An equipment tray in a survey boat reaches aft over the hull's floor, and this support holds up its free end, where a stiff battery plug is pushed in and pulled out with about 100 N. The tray's underside lies 49 above the inner face of the 6 mm HDPE bottom, and one vertical M6 screw comes down through its 3 mm sheet; the plug's axis is 25 ahead of that screw and 10 to port. Nothing may pierce the bottom, a flat 150 across is free around the screw, bilge water can stand there, and 60 are needed a year.

A length of round HDPE rod does the whole job: it welds to the floor round its foot, and sawing sets the height of 49.

The plug's push acts 27 from the screw. If the pad took all of it, the foot would see 100 x 27 = 2,700 N mm. A 40 mm rod has a section modulus of 6,280 mm³, so the stress in it is 0.4 MPa. The weld holds only the foot's rim: it is 126 long, and with a throat of 3 its ring has a section modulus of 3,770 mm³. It sees 0.7 MPa from bending and 0.3 MPa from the straight pull of 100 N, together 1 MPa, which is still little for a weld in HDPE.

The hole of 8.5 takes a self-tapping M6 insert. It is drilled right through, so either end may be up, and the hull's unbroken floor closes it below.

CAD program (CadQuery, mm):

```python
"""Floor pad. Welded onto the hull's floor, it holds the free end of the equipment tray, where the battery's plug is pushed in and pulled out."""

import cadquery as cq

WALL = 6
STRINGER_Z = 34
POCKET_D = 8.5
BEARER_H = 15
FLOOR_Z = STRINGER_Z + WALL + BEARER_H
FLOOR_PAD_D = 40
FLOOR_PAD_H = FLOOR_Z - WALL

pad = (
    cq.Workplane("XY")
    .circle(FLOOR_PAD_D / 2)
    .extrude(FLOOR_PAD_H)
    .faces(">Z")
    .workplane()
    .hole(POCKET_D)
)

result = pad
```
